One push key for an audio unit's front; 56,000 a year. Millimetres from the front face of the frame plate, on the key's axis.
- Keys sit on a grid of 16 wide x 15 high. The panel's face is 9.5 forward; the key must stay proud of it when pressed.
- The plate is 2 thick, with a window 9.2 wide x 7.2 high. Two ribs, 12.3 x 1.4, stand 8.5 forward at heights ±4.95.
- A 3 thick foam layer on the plate, with a hole 12.4 x 11.2, is to press the key forward by a squeeze of 0.7.
- The switch plunger, 3.5 across, ends 2.1 forward and moves 0.25. It must not be pressed at rest, though its height varies by a few tenths. The switch body, 6 square, reaches into the window; its terminals lie 4.6 behind the face.
- It is fitted from the front before the switch is there, and must not jam when pushed off centre. A shove of 50 N may occur.

A finger rarely hits the middle, so long guidance comes first. The key is a hollow ABS cap, 15 x 14 mm, whose skirt slides on the two ribs while its legs slide in the window. Together they guide it over 10.5 mm with about 0.1 mm a side.

The rim lies 2.3 mm forward of the plate and squeezes the foam by 0.7 mm. At 9 mm high, the cap stands 1.8 mm proud of the panel, and 1.25 mm when pressed.

Two legs, about 1 mm thick at their free ends, carry 0.5 mm barbs that catch behind the plate. The barbs are only 1.1 mm long, so the tips stay 1.5 mm from the switch's terminals at rest.

A cross-shaped post ends 0.3 mm short of the plunger, which covers the scatter in switch height.

The mould parts 2.5 mm from the rim, where the cap is widest; the gate there is clear of the foam and hidden by the panel. Two slides form the legs' outer faces.

CAD program (CadQuery, mm):

```python
"""Key. Its skirt slides on two ribs of the frame, its legs in a window. The cushion holds their barbs against the frame.

z = 0 is the cap's rim, 2.3 forward of the plate's front face, and z points forward.
Values whose names end in _Y count back from the panel's face; FRAME_Y is the plate's back.
"""

import cadquery as cq

WEB_Y = 24
KEY_X = 16
KEY_Z = 15
KEY_GAP = 1
KEY_H = 9
KEY_Y = 7.2
KEY_SKIRT = 1.2
WALL = 1.5
COVE = 0.4
DRAFT = 1
FINE_DRAFT = 0.5
LEG_X, LEG_T, LEG_W, BARB, POST = 4.5, 1, 7, 0.5, (3.4, 1.2)  # a key's snap legs and its cross-shaped post
BARB_L, BARB_LAND = 1.1, 0.2  # short, so that the legs never reach the switch's soldered terminals
KEY_FLOAT = 0.3
FRAME_Y = 11.5
KEY_PARTING = 2.5  # a key is widest this far from its rim, where its gate clears the cushion and the panel hides it
TACT_H = 7
PCB = 1.6
LONG_SPACER = 8
KEYBOARD_Y = WEB_Y - LONG_SPACER - PCB  # face that carries the switches
UNDER = ((0, 0, 0), (1, 0, 0), 180)


def cove(moulding, z):
    """Rounds the inside corners that lie at one height."""
    level = cq.selectors.BoxSelector((-KEY_X, -KEY_Z, z - 0.01), (KEY_X, KEY_Z, z + 0.01))
    return moulding.edges(level).fillet(COVE)


def drafted(size, height, draft, r):
    """A block that narrows upward, with its four corners rounded."""
    return cq.Workplane("XY").rect(*size).extrude(height, taper=draft).edges("not #Z").fillet(r)


def cap(size, height, skirt, draft=DRAFT, parting=0):
    """A hollow key top, open at z = 0."""
    shell = drafted(size, height - parting, draft, 1.2).translate((0, 0, parting))
    if parting:
        shell = shell.union(drafted(size, parting, draft, 1.2).rotate(*UNDER).translate((0, 0, parting)))
    shell = shell.faces(">Z").edges().fillet(0.6)
    # two opposite corners of the hollow are rounded, the other two are sharp
    hollow = (
        cq.Workplane("XY")
        .rect(*[s - 2 * skirt for s in size])
        .extrude(height - WALL, taper=draft)
        .edges("not #Z")
        .filter(lambda e: e.Center().x * e.Center().y < 0)
        .fillet(0.7)
    )
    return shell.cut(hollow)


def posts(places, tip):
    """Cross-shaped posts from a key's roof to its switches."""
    height = KEY_H - WALL - tip
    crosses = (
        cq.Workplane("XY").pushPoints(places).rect(*POST).extrude(height, taper=FINE_DRAFT)
        .union(cq.Workplane("XY").pushPoints(places).rect(*POST[::-1]).extrude(height, taper=FINE_DRAFT))
    )
    return crosses.rotate(*UNDER).translate((0, 0, KEY_H - WALL))


SEAT = KEY_Y - KEYBOARD_Y + TACT_H  # top of a switch's plunger, from the key's rim
CATCH = KEY_Y - FRAME_Y  # face of the barbs

roof, tip, inner, outer = KEY_H - WALL, CATCH - BARB_L, LEG_X - LEG_T, LEG_X + BARB

# the legs narrow toward their tips
leg_draft = (
    cq.Workplane("XY")
    .rect(KEY_X, LEG_W + 0.2)
    .extrude(roof - tip + 1, taper=FINE_DRAFT)
    .rotate(*UNDER)
    .translate((0, 0, roof))
)
leg = (
    cq.Workplane("XZ")
    .polyline([
        (inner - 0.25, roof), (inner, tip), (LEG_X - 0.1, tip), (outer - 0.05, CATCH - BARB_LAND), (outer, CATCH),
        (LEG_X, CATCH), (LEG_X, 0), (outer, 0), (outer + 0.07, roof),
    ])
    .close()
    .extrude(LEG_W, both=True)
    .intersect(leg_draft)
)

key = (
    cap((KEY_X - KEY_GAP, KEY_Z - KEY_GAP), KEY_H, KEY_SKIRT, parting=KEY_PARTING)
    .union(leg)
    .union(leg.mirror("YZ"))
    .union(posts([(0, 0)], SEAT + KEY_FLOAT))
)

result = cove(key, roof)
```
